A robot's column must turn 185° each way and then meet a hard stop. A fixed stop can't allow more than a full circle, so we want a loose piece that the column pushes along until it has swung 18° to either side.

Datum is the vertical axis and the base's top face.
- A round flange, 246 mm across, stands on the face. Above it, a housing 252 mm across begins 27 mm up. The face itself reaches to radius 144.
- The column's dog is 40 mm wide, spans radius 193 to 212 mm and passes 1 mm above the face.
- Two rubber buffers, 40 mm across, sit on radius 164, centred 9.5 mm up. Each face stands 20 mm beyond the radial line at +18° or −18°.

The drive can push with 4,151 N m. Greased, indoors, one per robot, 300 a year.

The piece needs a ring to guide it round the flange and an arm to pass the blow from dog to buffer. Both are flat, so one laser-cut plate does it, blackened and greased.

The ring's bore is 247 mm, with 0.5 mm of play all round. Its outer radius of 141 mm stays on the base's face. Its own weight keeps it down, and the housing above stops it from lifting off. The arm is 40 mm wide, to suit the buffers, and reaches radius 212, as far as the dog.

At peak torque the dog pushes with 4,151 / 0.193 = 21.5 kN, 29 mm outside the buffer's centre. In a section of 40 × 19.05 mm that gives about 123 MPa. The two flanks meet at an angle, along an edge and not a full face, so I use wear steel of 450 HB to resist denting. The ring needs its strength too: the flange pushes back on the bore with 21.5 × 29 / 164 = 3.8 kN, a quarter turn from the arm. If one side of the ring took it all, 3.8 kN × 132 mm in a section of 17.5 × 19.05 mm would give about 520 MPa, and this steel yields at about 1,100 MPa. The 19.05 mm plate leaves 8 mm below the housing.

The part in FreeCAD (millimetres):

```python
"""Stop ring. It lies on the base by its weight, greased, round the flange and under the housing."""

import FreeCAD as App
import Part
from FreeCAD import Vector

OUTPUT_R = 123
STOP_PLATE = 19.05
STOP_HALF = 20
STOP_RING_R = 141
STOP_ARM_R = 212

ring = Part.makeCylinder(STOP_RING_R, STOP_PLATE)
arm = Part.makeBox(STOP_ARM_R, 2 * STOP_HALF, STOP_PLATE, Vector(0, -STOP_HALF, 0))
ring = ring.fuse(arm).removeSplitter()
corners = [
    e for e in ring.Edges
    if abs(e.CenterOfMass.z - STOP_PLATE / 2) < 0.01
    and abs(abs(e.CenterOfMass.y) - STOP_HALF) < 0.01
]
ring = ring.makeFillet(4, corners)
ring = ring.cut(Part.makeCylinder(OUTPUT_R + 0.5, STOP_PLATE))

result = ring
Part.show(result)
```
